The 6 mm floor of a scrubber's frame needs reinforcing where the steering hub hangs from it: at full drive the front wheel puts 440 N m of tilt on the hub. From the steering axis (x ahead, y left), the hub is 90 across with six M10 bolts on a 112 circle, the first at 30°; a motor nose of 50 at -71/128 slides 3 either way, its plate held by M8 bolts at -8/112, 22/146 and -88/66; two M8 stop screws pass at -20.4/±76.3, M6 studs end above the floor at -93/-94, 85/-70 and -12/146, and sensors take M5 screws at 78/0, 98/0, 45/-124 and 85/-96. The floor is flat for 179 to each side up to x 10 and narrows to 131 at x 115; cable grommets end at x -109 and a bracket starts at x 118; 400 are needed a year.

The tilt pulls on the hub's bolts with up to 4 × 440 / (6 × 0.112) = 2.6 kN each, too local a load for 6 mm of floor alone. A plate of S235, 8 thick, makes it 14. It is laser-cut, welded down and powder-coated with the frame.

The thickness also serves the threads: the motor plate's M8 bolts get a full diameter of steel, and the M5 sensor screws need no nuts under the floor.

The outline reaches from 106 behind the axis to 115 ahead, 3 short of the grommets and the bracket. It is 342 wide behind and tapers with the floor to 220 in front. The hub's hole is 90.5. The motor's hole is 57, so its 50 nose keeps half a millimetre at either end of its slide. The studs stand in 9 mm holes, free of the plate.

The part in build123d (millimetres):

```python
"""Doubler. x runs ahead from the rear axle, 850 behind the steering axis; z = 0 is the floor's upper face."""

import math
from build123d import *

UP = (0, 0, 1)
AHEAD = (1, 0, 0)
LEFT = (0, 1, 0)
SIDES = (-1, 1)  # right, left
CLEAR = {3: 3.4, 4: 4.5, 5: 5.5, 6: 6.6, 8: 9, 10: 11}
STEER_X = 850
PAN_X = (-195, 860)
DOUBLER_T = 8
DOUBLER_X = (744, 965)
DOUBLER_HALF = 171
HUB_D = 90
HUB_PCD = 112
CHAIN_SPAN, CHAIN_HEADING, CHAIN_SET = 146.5, 119, 3  # for 56 links; the motor's plate slides 3 either way to tension them
STEER_MOTOR_AT = (STEER_X + CHAIN_SPAN * math.cos(math.radians(CHAIN_HEADING)), CHAIN_SPAN * math.sin(math.radians(CHAIN_HEADING)))
STEER_PILOT_D = 50
MOTOR_PLATE_BOLTS = [(842, 112), (872, 146), (762, 66)]
GUARD_POSTS = [(757, -94), (935, -70), (838, 146)]
STOP_R = 79
STOP_ANGLE = 105
ENCODER_FOOT_X = (928, 948)
IMU_AT = (915, -110)


def polar(r, degrees):
    return r * math.cos(math.radians(degrees)), r * math.sin(math.radians(degrees))


def circle_of(diameter, count, start=0, centre=(0, 0)):
    return [(centre[0] + u, centre[1] + v) for u, v in (polar(diameter / 2, start + 360 * k / count) for k in range(count))]


def corners_of(width, height, centre=(0, 0)):
    return [(centre[0] + s * width / 2, centre[1] + t * height / 2) for s in SIDES for t in SIDES]


def at(x, y, z, way=UP, x_dir=None):
    """A place whose own z points that way."""
    return Plane((x, y, z), x_dir=x_dir or (LEFT if abs(Vector(way).normalized().X) > 0.99999 else (Vector(AHEAD) - Vector(way).normalized() * Vector(way).normalized().X)), z_dir=way).location


def spots(points, level, way=UP):
    """Places on a face that looks along an axis; the points are its other two coordinates."""
    k = [abs(v) for v in way].index(1)
    return [at(*p[:k], level, *p[k:], way) for p in points]


def both(half, index=0):
    """Half an outline and its mirror image; index names the coordinate that changes sign."""
    return [*half, *(tuple(-v if k == index else v for k, v in enumerate(c)) for c in reversed(half))]


def outline(corners, inset=0.0):
    """A face through corners (u, v) or (u, v, radius); inset moves every side inward."""
    rows = [(Vector(c[0], c[1]), c[2] if len(c) > 2 else 0) for c in corners]
    if sum(a[0].cross(b[0]).Z for a, b in zip(rows, rows[1:] + rows[:1])) < 0:
        rows.reverse()
    turns = []
    for (before, _), (p, r), (after, _) in zip(rows[-1:] + rows[:-1], rows, rows[1:] + rows[:1]):
        a, b = (p - before).normalized(), (after - p).normalized()
        turn = math.atan2(a.cross(b).Z, a.dot(b))
        p += (Vector(-a.Y, a.X) + Vector(-b.Y, b.X)) * (inset / (1 + a.dot(b)))
        r = max(r - inset * math.copysign(1, turn), 0) if r else 0
        run = r * math.tan(abs(turn) / 2)
        turns.append((p - a * run, a, p + b * run))
    edges = []
    for (start, way, end), (following, _, _) in zip(turns, turns[1:] + turns[:1]):
        if (end - start).length > 1e-6:
            edges.append(Edge.make_tangent_arc(start, way, end))
        if (following - end).length > 1e-6:
            edges.append(Edge.make_line(end, following))
    return Face(Wire(edges))


def upright(corners, inset, z0, z1):
    """A plan outline (x, y) drawn out from z0 to z1."""
    return Solid.extrude(Plane.XY.offset(z0) * outline(corners, inset), (0, 0, z1 - z0))


def rod(d, start, end):
    start, end = Vector(start), Vector(end)
    return Solid.make_cylinder(d / 2, (end - start).length, Plane(start, z_dir=end - start))


def drill(places, d, depth, lead=0.5):
    """Plain holes, from each place down its own z."""
    add([p * rod(d, (0, 0, lead), (0, 0, -depth)) for p in places], mode=Mode.SUBTRACT)


HUB_BOLTS = circle_of(HUB_PCD, 6, 30, (STEER_X, 0))
FIXED_STOPS = [(STEER_X + polar(STOP_R, STOP_ANGLE)[0], s * polar(STOP_R, STOP_ANGLE)[1]) for s in SIDES]
IMU_SCREWS = corners_of(40, 28, IMU_AT)[::3]


def steering_holes(level, depth):
    """What passes through both the pan and its doubler."""
    drill([at(STEER_X, 0, level)], HUB_D + 0.5, depth)
    drill(spots(HUB_BOLTS, level), CLEAR[10], depth)
    drill(spots([STEER_MOTOR_AT], level), STEER_PILOT_D + 2 * CHAIN_SET + 1, depth)
    drill(spots(FIXED_STOPS, level), CLEAR[8], depth)


with BuildPart() as part:
    add(upright(both([(DOUBLER_X[0], DOUBLER_HALF, 5), (PAN_X[1], DOUBLER_HALF), (DOUBLER_X[1], 110, 20)], 1), 0, 0, DOUBLER_T))
    steering_holes(DOUBLER_T, DOUBLER_T)
    drill(spots(MOTOR_PLATE_BOLTS, DOUBLER_T), 8, DOUBLER_T)
    drill(spots(GUARD_POSTS, DOUBLER_T), CLEAR[8], DOUBLER_T)
    drill(spots([(x, 0) for x in ENCODER_FOOT_X] + IMU_SCREWS, DOUBLER_T), 5, DOUBLER_T)

result = part.part
```
